A gripper jaw swings through 90° on this pin, which itself must not turn or wander.

- The pin passes through two 8 mm reamed holes in aluminium cheeks. The outer faces are 50 mm apart, and neither end may stand proud.
- The jaw fills the 18 mm gap in the middle and runs on two sintered bronze bushes of 8 mm bore.
- Play between pin and bush: under 0.01 mm.
- Load across the pin: up to 5 kN.
- An M5 set screw comes down at right angles, 43.7 mm from the front face, to lock it.
- Dealers must be able to draw it out from the rear, where the hole is the only access.
- Greased, 5 to 60 °C. 2,000 are needed each year.

In double shear 5 kN on an 8 mm pin is 5,000 / (2 × 50) = 50 MPa. Bending is far harder on it: with the load spread evenly over the jaw and both 16 mm cheeks, the moment is 5,000 × (18 + 2 × 16) / 8 = 31,250 Nmm, and on a section modulus of 50 mm³ that makes about 620 MPa. The cheeks in fact carry most of the load near the gap, so this is an upper figure. The core of a hardened 16MnCr5 pin yields at a little over 600 MPa and its skin, where the stress peaks, far higher. The pin holds, but with little to spare in the core, so strength decides the design along with wear and fit. The pin is 16MnCr5: its ends are turned on bright bar, then it is case-hardened and ground centreless to 7.992 mm. Play under 0.01 mm is closer than grinding and bush sizing hold by themselves, so pins are sorted into grades and paired with bushes.

At 50 mm long it ends flush with both faces. The lock screw bears in a groove 7 mm in diameter and 5.4 mm wide. It holds the pin endways, and any burr it raises stays below the ground surface, so the pin still comes out. The groove lies inside the rear cheek, clear of the bushes.

An M4 thread in the rear end takes a pulling screw. The hardening stops short of it, which keeps the thread tough.

CAD program (build123d, mm):

```python
"""Pivot pin. Front end at z = 0; the rear end has a thread to pull it by, and a groove for the lock screw."""

from math import radians, tan
from build123d import *

EDGE = 0.3                      # broken edges and small lead-ins
PLAY = 0.008                    # between pin and bush, which are gauged and paired in grades of 0.002
DRILL_POINT = 140
G18 = 9.728                     # G1/8 pipe thread to ISO 228
CORE = {3: 2.5, 4: 3.3, 5: 4.2, 6: 5.0, 8: 6.8, G18: 8.8}
HEAD_D = 50
PIVOT_D = 8
SCREW_Y = 18.7
PIN_D = PIVOT_D - PLAY
PULL_M = 4
PULL_THREAD, PULL_DRILL = 8, 11
LOCK_GROOVE_D, LOCK_GROOVE_W = 7, 5.4
HANGING = (Align.CENTER, Align.CENTER, Align.MAX)


def tapped(size, thread, drill):
    """A tapped hole at each current location, with its core drilled on to a point."""
    r = CORE[size] / 2
    Hole(size / 2, thread)
    Hole(r, drill)
    with Locations((0, 0, -drill)):
        Cone(0, r, r / tan(radians(DRILL_POINT / 2)), align=HANGING, mode=Mode.SUBTRACT)


def section(*points):
    """Half the section of a round piece, from (diameter, z) corners."""
    with BuildSketch(Plane.XZ) as half:
        Polygon(*[(d / 2, z) for d, z in points], align=None)
    return half.sketch


near, far = (HEAD_D / 2 + SCREW_Y + s * LOCK_GROOVE_W / 2 for s in (-1, 1))
with BuildPart() as pin:
    revolve(section(
        (0, 0), (PIN_D - 2 * EDGE, 0), (PIN_D, EDGE), (PIN_D, near), (LOCK_GROOVE_D, near), (LOCK_GROOVE_D, far),
        (PIN_D, far), (PIN_D, HEAD_D - EDGE), (PIN_D - 2 * EDGE, HEAD_D), (0, HEAD_D)), Axis.Z)
    with Locations((0, 0, HEAD_D)):
        tapped(PULL_M, PULL_THREAD, PULL_DRILL)

result = pin.part
```
